The router's head runs along two profile rails on the front of a welded steel beam. The beam's wall is 8 mm thick and, after welding, neither flat nor straight enough for a rail. Design what lies between beam and rail.

The rail is 23 mm wide and 2376 mm long, with M6 screws every 60 mm that reach 7 mm past its base. Its blocks are 48 mm wide, and their undersides run 5.5 mm above that base. The rail must be located sideways as well as carried, and must come out parallel to its twin.

The worst pull is about 1.3 kN, shared by two blocks 152 mm apart. We build 60 beams a year, with two rails each.

Accuracy has to be made after the welding, so this part brings spare metal to the beam. It is S235 flat bar, 30 × 12 mm and 2400 mm long, sawn and welded on in one length. After stress relief both rails' seats are milled in one set-up, which makes them parallel.

The seat ends 8 mm thick. M6 threads go right through it, and the screws use 7 mm of them. Forty holes at 60 mm match the rail.

Along one side a shoulder 5 mm wide is left standing 3 mm above the seat, and the rail is pushed against it. The blocks pass over it with 5.5 − 3 = 2.5 mm to spare. The other side extends 2 mm past the rail, and each end 12 mm.

The model, in CadQuery:

```python
"""X rail pad."""

import cadquery as cq

GUIDE = {
    25: dict(w=23, pitch=60, screw=6),
}
X_PAD = (30, 12, 8, 5)
SHOULDER_H = 3
X_PAD_L = 2400


def row_count(length, pitch, end=8):
    """Number of holes at a pitch, even about the middle of a length."""
    return int((length - 2 * end) // pitch) + 1


def pad_middle(size, edge):
    """How far a pad's middle lies from its row of holes."""
    return size[0] / 2 - size[3] - edge


def pad(size, length, edge, screw, pitch):
    """Flat bar that is welded on, then milled and drilled in the weldment. What it holds lies against a shoulder at y = -edge."""
    w, _, t, shoulder = size
    step = (
        cq.Workplane("XY", origin=(0, -edge - shoulder / 2, t))
        .box(length, shoulder, SHOULDER_H, centered=(True, True, False))
    )
    return (
        cq.Workplane("XY", origin=(0, pad_middle(size, edge), 0))
        .box(length, w, t, centered=(True, True, False))
        .union(step)
        .copyWorkplane(cq.Workplane("XY", origin=(0, 0, t)))
        .rarray(pitch, 1, row_count(length, pitch), 1)
        .hole(screw)
    )


size = X_PAD
length = X_PAD_L
guide = 25

result = pad(size, length, GUIDE[guide]["w"] / 2, GUIDE[guide]["screw"], GUIDE[guide]["pitch"])
```
